- Joins a ram to a toy boxer's arm, and carries one end of the spring that draws the arm back.
- Datum: the outer face of the crank's outer cheek. Inward from it lie the cheek, 2.2 mm thick with a 3.17 mm hole; a 3.8 mm gap with the ram's eye, 3.27 mm inside; then a socket 3.8 mm deep.
- The socket has four crush ribs, 2.98 mm apart across the middle, in a 3.4 mm bore.
- Spring: 5.6 mm outside, 0.5 mm wire, ending in a full loop. Its centre line runs 5 mm outside the datum and must not rub on the cheek.
- Loads across the pin: 18 N from the ram, and about 3 to 6 N from the spring, always on.
- Pushed in once by the child.
- 120,000 a year.

One pin for both jobs keeps the spring's pull on the crank's own axis. It is a stepped round in ABS.

The shank is 3.07 mm in diameter and 9.6 mm long. It passes cheek and eye freely and enters the socket by 3.6 mm, where it crushes the ribs. Because the spring never lets go, a grip by four ribs is safer than a tight round hole that might split.

A 5.4 mm collar, 2.1 mm long, seats on the cheek and holds the spring off it. Then come a 3 mm peg, 5.8 mm long, for the loop, and a 4.4 mm head that keeps the loop on. If the cheek gave no help, 6 N acting 11 mm from the socket would bend the shank to about 23 MPa, a little over half of what ABS bears. The pin lies in the mould's parting plane, so collar and head release without side cores.

The part in CadQuery (millimetres):

```python
"""Crank pin."""

import math
import cadquery as cq

DRAFT = 1
TIGHT = 0.07  # on the diameter of a pressed peg
LEAD = 0.3  # lead-in chamfer
PIN = 3
SLOPE = math.tan(math.radians(DRAFT))

RAM_X = 10.5
SPRING_LINE = 19.6
CRANK_FACE = RAM_X + 1.9
CRANK_PIN = 9.6
SPRING_OUTER = 5.6
SPRING_PEG = 3


def make_crank_pin():
    """Joins the piston to the upper arm, and runs on as the spring's front peg."""
    seat = SPRING_LINE - CRANK_FACE - 2.2 - SPRING_OUTER / 2 - 0.1
    head = seat + SPRING_OUTER + 0.2
    tip = seat + SPRING_OUTER + 1.4
    shank, collar, knob = PIN + TIGHT, 5.4, 4.4  # diameters

    # half profile along x; each shoulder is coned for draft
    profile = [
        (-CRANK_PIN, 0),
        (-CRANK_PIN, shank / 2 - LEAD),
        (-CRANK_PIN + LEAD, shank / 2),
        (shank * SLOPE, shank / 2),
        (collar * SLOPE, collar / 2),
        (seat - (collar - SPRING_PEG) * SLOPE, collar / 2),
        (seat, SPRING_PEG / 2),
        (head, SPRING_PEG / 2),
        (head + (knob - SPRING_PEG) * SLOPE, knob / 2),
        (tip - knob * SLOPE, knob / 2),
        (tip, 0),
    ]
    return cq.Workplane("XY").polyline(profile).close().revolve(360, (0, 0, 0), (1, 0, 0))


result = make_crank_pin()
```
